A motorcycle centre stand swings on this shaft, which must not turn itself and must come out for service from the right side.

Going right from the left ear's inner face:
- Left ear: 6 mm thick, lying to the left of the datum, with a 10.5 mm hole. An M10 lock nut, 11.5 mm high, sits beyond it. A side plate closes the space 20.5 mm left of the datum.
- Two plain bushes, 14 mm bore, between the ears.
- Right ear: from 59 to 65 mm, 14 mm bore.
- Right side plate: from 79.5 to 85.5 mm, with a 15 mm hole.

Each bush loads the shaft about 7 mm inside its ear, with 2.7 kN when parked and 6.5 kN when loaded feet slip. The ears must not be squeezed together. Wet and salty; 2,000 a year.

To hold the shaft without squeezing the ears, only the left one is clamped, between a shoulder and the nut. The right end just rests in its bore.

The 13.9 mm journal runs in 14 mm bores; 8 µm of zinc leaves about 0.08 mm of play. It is 87 mm long, so the 17 mm hexagon head stands 1.5 mm outside the right side plate, where a spanner reaches it.

The M10 stud is 19 mm long. It passes ear and nut with 1.5 mm to spare and stops 1.5 mm short of the left side plate. The thread covers its last 16 mm, so the section at the shoulder is plain. The nut holds this end stiff and the right end rests 59 mm away, so both bushes bend it: it sees about 1.5 × 2.7 kN × 7 mm × 52/59 / 98 mm³ = 255 MPa parked. When feet slip it is about 610 MPa. Untreated C45 yields at about 340 MPa, so a stud of it would bend. The shaft is therefore of 42CrMo4, quenched and tempered to a yield of at least 940 MPa, about 1.5 times the slip stress. It is no harder than 39 HRC, as in a 10.9 bolt, so that zinc plating doesn't make it brittle. The play at the right end and the nut's pull add to the stress, so this still needs a test.

The shaft is turned from hexagon bar that is already quenched and tempered, so no heat warps it afterwards. A 0.3 mm chamfer on the journal and 1 mm on the stud lead it in.

CAD program (CadQuery, mm):

```python
"""Pivot shaft. Points along -z from under its head."""
# Steel 42CrMo4, quenched and tempered: yield at least 940 MPa, at most 39 HRC; zinc plated

from math import cos, radians, tan
import cadquery as cq

CHAMFER = 0.5
SHAFT_D, SHAFT_LENGTH, SHAFT_FLATS, SHAFT_HEAD, SHAFT_LEAD = 13.9, 87, 17, 7, 0.3  # the head stands outside the right side plate
STUD_D = 10
STUD_LENGTH = 19
HEX_CHAMFER = 30


def hexagon(flats, height):
    crown = flats / 2 - CHAMFER
    cone = (
        cq.Workplane("XZ")
        .polyline([(0, 0), (crown + height / tan(radians(HEX_CHAMFER)), 0), (crown, height), (0, height)])
        .close()
        .revolve(360, (0, 0), (0, 1))
    )
    return cq.Workplane("XY").polygon(6, flats / cos(radians(30))).extrude(height).intersect(cone)


shaft = (
    hexagon(SHAFT_FLATS, SHAFT_HEAD)
    .union(cq.Workplane("XY").circle(SHAFT_D / 2).extrude(-SHAFT_LENGTH))
    .faces("<Z").edges().chamfer(SHAFT_LEAD)
    .union(cq.Workplane("XY").circle(STUD_D / 2).extrude(-(SHAFT_LENGTH + STUD_LENGTH)))
    .faces("<Z").edges().chamfer(2 * CHAMFER)
)

result = shaft
```
